This is the palm-side half of a haptic glove's fingertip. A pad outside the glove must press the bare skin through it. Datum: the end-joint seam, X toward the tip, Y toward the little finger, Z = 0 at the outside of the glove's cloth on the palm side.

- At X = 0 it joins a ring from Y −9.3 to 10.4, which laps 1 mm inside it. The back half meets it along the sides at about Z −9. The fingertip ends at X 28.5.
- The pad's flat footprint is 22.5 × 17.4 mm, centred at X 13.2, Y 2, with its underside at Z −0.4. Its pressing area is 12.4 × 11 mm, centred at X 12.2. It slides 1 mm toward −Y.
- An air line of 1.6 mm passes round the tip at Y 2.
- A drive lies against the −Y side; no seam may stand out there.
- An elastic stay, which draws the pad back, is sewn to the little-finger side from X 7.2 to 19.2, at Z −9.5 to −7; no seam may stand out under it.
- It is worn against skin and must give with the finger.
- 60 a year.

The half has to hug a finger that curves two ways, yet stay soft. I cut it flat by laser from 0.4 mm nylon stretch mesh and set it by heat on a form.

The window is 22 × 17 mm with 5 mm corners, centred at X 12.9, Y 1.4. It starts at X 1.9, just short of the pad's near edge, so the pad can sit down into the cloth's thickness. On the little-finger side and at the tip the finger curves away, and the pad's rim passes above the cloth. On the −Y side 3.6 mm remain beside the pressing area, 2.6 mm after the slide.

A seam allowance of 1.6 mm stands outward, where it cannot rub the skin. It runs only from X 20.5 on the little-finger side, just past the stay, round the nose, which leaves the drive's side flat. A 2 mm gap in it at Y 2 passes the 1.6 mm air line.

The model, in FreeCAD:

```python
"""Open tip front."""

import math

import FreeCAD as App
import Part
from FreeCAD import Vector

KNIT = 0.4
LAY = 0.05  # between layers that are sewn or bonded
FLAT = (5, 2.1)  # flat on the palm side, round on the back
TIP_ROWS = [(0, -10, 11, -19, 0, FLAT, -9), (9, -10, 13, -19, 0, (3.2, 2.2), -9), (28.5, -9, 12.5, -18, 0, (2.8, 2.3), -9)]
TIP_END = 15  # length of the dome
WELT, WELT_GAP = 1.6, 2  # seam allowance, turned outward; a gap in it passes a tip pad's line
WELT_FROM = 20.5  # x, on the little-finger side
WELT_SIDE = -3  # y, no welt on the thumb side of it
PAD_Y = 2
TIP_WINDOW = (12.9, 1.4, 22, 17)


def spline(points, start, end):
    """A cubic edge through points at parameters 0, 1, 2..., with these derivatives at its ends."""
    last = len(points) - 1
    factors, slopes = [0.0], [start]
    for k in range(1, last):
        factors.append(1 / (4 - factors[-1]))
        slopes.append(((points[k + 1] - points[k - 1]) * 3 - slopes[-1]) * factors[-1])
    slopes.append(end)
    for k in range(last - 1, 0, -1):
        slopes[k] = slopes[k] - slopes[k + 1] * factors[k]
    poles = [points[0], points[0] + start * (1 / 3)]
    for k in range(1, last):
        poles.append(points[k] * 2 - points[k + 1] + (slopes[k] * 2 + slopes[k + 1]) * (1 / 3))
    poles += [points[-1] - end * (1 / 3), points[-1]]
    curve = Part.BSplineCurve()
    curve.buildFromPolesMultsKnots(poles, [4] + [1] * (last - 1) + [4], [float(k) for k in range(last + 1)], False, 3)
    return curve.toShape()


def section(x, y0, y1, z0, z1, n, mid, slope, side):
    """The outline across X at x: y0 to y1 wide at height mid, z0 to z1 high. n: 2 an ellipse, 6 nearly square."""
    y, half, edges = (y0 + y1) / 2, (y1 - y0) / 2, []
    for high, power in zip((z1 - mid, z0 - mid), n):
        lean = min(slope * abs(high), 0.6 * half)
        turns = [k * math.pi / 200 for k in range(201)]
        rise = [abs(math.sin(t)) ** (2 / power) if 0 < k < 200 else 0 for k, t in enumerate(turns)]
        fine = [Vector(x, y + (half - lean * r) * math.copysign(abs(math.cos(t)) ** (2 / power), math.cos(t)), mid + high * r) for t, r in zip(turns, rise)]
        run = [0.0]
        for a, b in zip(fine, fine[1:]):
            run.append(run[-1] + (b - a).Length)
        points = [fine[0]]
        for k in range(1, 12):
            s = run[-1] * k / 12
            i = max(j for j, r in enumerate(run) if r <= s)
            points.append(fine[i] + (fine[i + 1] - fine[i]) * ((s - run[i]) / (run[i + 1] - run[i])))
        points.append(fine[-1])
        ways = [Vector(0, -lean, way * high).normalize() * (run[-1] / 12) for way in (1, -1)]
        edges.append(spline(points, *ways))
    if side:
        return Part.Wire([edges[side < 0], Part.makeLine(Vector(x, y0, mid), Vector(x, y1, mid))])
    return Part.Wire(edges)


def domed(row, depth):
    """Rows that close an end over depth."""
    x, y0, y1, z0, z1, n, mid = row
    y = (y0 + y1) / 2
    return [(x - depth * (1 - math.sqrt(1 - f * f)), y + (y0 - y) * f, y + (y1 - y) * f, mid + (z0 - mid) * f, mid + (z1 - mid) * f, n, mid)
            for f in (1, 0.99, 0.97, 0.93, 0.87, 0.8, 0.7, 0.6, 0.5, 0.4, 0.3, 0.2, 0.12)]


def even(rows, count):
    """Rows at even steps, on curves that pass through the given ones and never overshoot them."""
    flat = [(*r[:5], *r[5], r[6]) for r in rows]
    steps = [math.hypot(b[0] - a[0], max(abs(v - u) for u, v in zip(a[1:5], b[1:5]))) for a, b in zip(flat, flat[1:])]
    rates = [[(v - u) / h for u, v in zip(a, b)] for a, b, h in zip(flat, flat[1:], steps)]
    slopes = [rates[0], *([2 * p * q / (p + q) if p * q > 0 else 0 for p, q in zip(a, b)] for a, b in zip(rates, rates[1:])), rates[-1]]
    out = []
    for i in range(count):
        s, k = i * sum(steps) / (count - 1), 0
        while k < len(steps) - 1 and s > steps[k]:
            s, k = s - steps[k], k + 1
        t, h = s / steps[k], steps[k]
        r = [(1 + 2 * t) * (1 - t) ** 2 * a + t * (1 - t) ** 2 * h * p + t * t * (3 - 2 * t) * b + t * t * (t - 1) * h * q
             for a, b, p, q in zip(flat[k], flat[k + 1], slopes[k], slopes[k + 1])]
        out.append((*r[:5], (r[5], r[6]), r[7]))
    return out


def body(rows, depth=0.0, side=0, past=0.0):
    """A solid along X through rows, closed by a dome, depth under their surface (over it, if negative).
    side: 1 the palm half, -1 the back half. past: it runs so far beyond its open end and its side seam, to hollow another."""
    near = [(rows[max(k - 1, 0)], rows[min(k + 1, len(rows) - 1)]) for k in range(len(rows))]
    rows = [(r[0], *(r[i] + depth * math.hypot(1, (b[i] - a[i]) / (b[0] - a[0])) * (1 if i % 2 else -1) for i in range(1, 5)), *r[5:])
            for r, (a, b) in zip(rows, near)]
    rows = rows[:-1] + domed((rows[-1][0] - depth, *rows[-1][1:]), TIP_END - depth)
    rows = even(rows, 24)
    a, b = rows[0], rows[1]
    rows[0] = (*(u + (u - v) * past / abs(a[0] - b[0]) for u, v in zip(a[:5], b[:5])), *a[5:])
    return Part.makeLoft([section(*r[:6], r[6] - side * past, 0.03, side) for r in rows], True, False, False, 8)


def layer(rows, side, thick=KNIT):
    """Half a skin of that thickness."""
    return body(rows, 0, side).cut(body(rows, thick, side, 0.2))


def welt(rows):
    """A panel's seam allowance: it stands out from the side seam, back to back with the other panel's."""
    seam = rows[0][6]
    outside, inside = body(rows, -WELT), body(rows, KNIT / 2, past=0.2)
    flange = Part.makeBox(20, 20 - WELT_SIDE, KNIT, Vector(WELT_FROM + LAY, WELT_SIDE, seam + LAY))
    return flange.common(outside).cut(inside)


def make_tip_panel():
    """The palm side has a window, through which the pad reaches the skin."""
    rows, (x, y, long, wide) = TIP_ROWS, TIP_WINDOW
    gap = Part.makeBox(20, WELT_GAP, 40, Vector(rows[-1][0] - TIP_END, PAD_Y - WELT_GAP / 2, -30))
    welts = welt(rows).cut(gap).Solids
    window = Part.makeBox(long, wide, 10, Vector(x - long / 2, y - wide / 2, -5))
    corners = [e for e in window.Edges if e.BoundBox.ZLength > 9]
    window = window.makeFillet(5, corners)
    return layer(rows, 1).multiFuse(welts).cut(window)


result = make_tip_panel()
Part.show(result)
```
